Each ear of the guide robot houses a speaker and gets pushed by passengers. Your piece holds it on the head's skin. Zero is the ear's axis, on a flat 256 mm from the head's vertical axis; depth runs inward.

The skin is 3 mm thick, nearly spherical, with inside radius about 261, and the flat cuts an opening about 100 across in it. Front and rear halves meet at the ear's axis; the rear half must stay removable. The ear has a 130 mm flange, an 84 mm spigot 9 deep, and two M4 screws 35 above and below the axis that reach 15 deep. The speaker's 45 mm cup reaches 18.5 deep. Other backing strips inside the skin end 70 above and 66 below the axis.

A push of 150 N, level and toward the back, must go into the skin. Two per robot, 24 a year.

The piece joins a flat, round spigot to a curved skin, so I sinter it in PA12. A 3 mm plate, 150 × 128 mm, follows the skin's inside. It is bonded to the front half only, and the rear half slides over its other side. At 128 mm high it stays clear of the strips by 6 mm above and 2 mm below.

A level push should not bend the screws, so an 84.5 mm bore, 9 mm deep, takes the spigot with 0.25 mm of play at each side. The wall round it is nearly 4 mm thick and passes the 150 N to the plate. The spigot lands on a 3 mm floor, against which the screws clamp it.

A 51 mm hole lets the speaker's cup through with 3 mm to spare. At each screw a 12 mm boss reaches 18 mm deep and holds an M4 heat-set insert.

The model, in FreeCAD:

```python
"""Ear seat. Bonded in the front half, across the seam. It pilots the ear, so that a hand on the ear loads the skin.
Drawn in its place in the head: Z is the head's vertical axis and -Y its front. The flat lies at X = 256, the ear's axis runs along X at Z = -10, and depth runs toward -X"""

import FreeCAD as App
import Part
from FreeCAD import Vector

WALL = 3
STRIP_T = 3
HEAD_PROFILE = [(40, -216), (80, -206), (125, -192), (179, -168), (226, -128), (255, -72), (264, -10), (254, 62), (230, 134), (198, 194), (163, 245), (129, 287), (97, 321)]  # radius, z
EAR_X = 256
EAR_Z = -10
EAR_SCREW_R, EAR_SPIGOT_R, EAR_SPIGOT_L, EAR_PLAY, EAR_SEAT = 35, 42, 9, 0.25, (150, 128)
GRILLE_R = 22.5


def inset_points(points, inset, steps=24):
    """Points on the curve that runs inset to the left of the spline through points."""
    curve = Part.BSplineCurve()
    curve.interpolate([Vector(x, y, 0) for x, y in points])
    length = curve.length()
    result = []
    for k in range(steps + 1):
        u = curve.parameterAtDistance(length * k / steps, curve.FirstParameter)
        p, t = curve.value(u), curve.tangent(u)[0]
        result.append((p.x - inset * t.y, p.y + inset * t.x))
    return result


EAR_SCREWS = [(0, -EAR_SCREW_R), (0, EAR_SCREW_R)]  # y, z from the ear's axis


def egg_form(inset=0):
    """The head's round form, as a solid; inset gives the surface so far inside the skin's outer face."""
    profile = [Vector(0, r, z) for r, z in inset_points(HEAD_PROFILE, inset)]
    spline = Part.BSplineCurve()
    spline.interpolate(profile)
    closing = Part.makePolygon([profile[-1], Vector(0, 0, profile[-1].z), Vector(0, 0, profile[0].z), profile[0]])
    face = Part.Face(Part.Wire([spline.toShape()] + closing.Edges))
    return face.revolve(Vector(0, 0, 0), Vector(0, 0, 1), 360)


def ear_cylinder(radius, depth, spot=(0, 0)):
    """A cylinder along the ear's axis, from the flat to depth; spot is its y, z from that axis."""
    return Part.makeCylinder(radius, depth, Vector(EAR_X - depth, spot[0], EAR_Z + spot[1]), Vector(1, 0, 0))


width, height = EAR_SEAT
part = Part.makeBox(30, width, height, Vector(EAR_X - 30, -width / 2, EAR_Z - height / 2))
part = part.makeFillet(30, [e for e in part.Edges if e.BoundBox.XLength > 1])
part = part.cut(egg_form(WALL + STRIP_T))

bosses = [ear_cylinder(EAR_SPIGOT_R + 4, EAR_SPIGOT_L + WALL)]
bosses += [ear_cylinder(6, EAR_SPIGOT_L + 9, spot) for spot in EAR_SCREWS]
part = part.multiFuse(bosses).removeSplitter()
part = part.common(egg_form(WALL + 0.05))

part = part.cut(ear_cylinder(EAR_SPIGOT_R + EAR_PLAY, EAR_SPIGOT_L))
part = part.cut(ear_cylinder(GRILLE_R + 3, 30))  # the speaker's cup passes
for spot in EAR_SCREWS:
    part = part.cut(ear_cylinder(2.5, 30, spot))

result = part.removeSplitter()
Part.show(result)
```
